Two spring hose reels sit on the crane's boom, one on each side and mirrored. Each needs a casing round it. The casing also carries a cross bar that steadies the outer end of the 12 kg reel.

Datum: the reel's axis, at the outer face of a back disc 410 across, to which the casing is fixed.
- The reel's spool is 394 across. The hose winds on it in one layer, between flanges 84 apart and centred 64 from the datum.
- The bar's two lugs fit inside the casing, opposite each other, with radial M8 threads 181.5 from the datum. The bar's outer face is at 195.
- A 16 mm hose leaves parallel to the boom, 186 from the axis and 64 from the datum. It crosses the casing about 24° round from one lug, to the left on one reel and to the right on the other.

It rains on them, and branches brush past. We need 24 a year and would like one part for both sides.

A rolled ring welded to the back disc is the simplest casing, and at this number it needs no tool. S235 sheet of 2 mm, rolled to 410 outside, leaves 6 round the spool. The ring is 197 long, so its rim stands 2 beyond the cross bar and shields it.

The window for the hose is 130 round the ring and 100 wide, centred 64 from the back. That leaves 42 on either side of the hose at mid-spool. The hose wanders 34 each way as it winds, which leaves 8 clear. A window 70 wide would be up to 7 too narrow on each side, and its cut edge would chafe the hose.

To serve both sides, the ring has four 9 mm holes at 181.5: 30° to either side of the window, and the same again opposite. That puts the hose 6° off the window's middle, still about 5 clear of its nearer end. Each reel uses one opposite pair, and the ring is simply turned to suit.

Window and holes are laser cut in the flat. The seam lies opposite the window, away from that weakened part.

CAD program (OpenSCAD, mm):

```openscad
// Drum. A rolled ring with its seam on -x and the hose's window on +x.

$fn = 360;

light = 2;
skin = 3;
cheek = 15;
clear_8 = 9;
boom_w = 120;
drum_d = 410;
drum_w = 197;
drum_slot = [130, 100];  // round the ring, and along it: the hose wanders 34 each way as it winds
drum_y = boom_w / 2 + cheek;
bar_z = 191;
drum_window = 60;
hose_y = 141;
eps = 0.01;

function polar(r, degrees) = [r * cos(degrees), r * sin(degrees)];

module annulus(d, bore) {
    difference() {
        circle(d = d);
        circle(d = bore);
    }
}

drum_slot_z = hose_y - drum_y - light;
lug_z = bar_z - cheek / 2 - light;
lug_angles = [for (a = [0, 180], way = [-1, 1]) a + way * (90 - drum_window)];
half = drum_slot[0] / (drum_d - light) * 180 / PI;

difference() {
    linear_extrude(drum_w)
        annulus(drum_d, drum_d - 2 * light);

    translate([0, 0, drum_slot_z - drum_slot[1] / 2])
        linear_extrude(drum_slot[1])
            polygon([[0, 0], polar(drum_d, -half), polar(drum_d, half)]);

    for (a = lug_angles)
        rotate([0, 0, a])
            translate([drum_d / 2 - 3 * skin, 0, lug_z])
                rotate([0, 90, 0])
                    cylinder(d = clear_8, h = 3 * skin + eps);
}
```
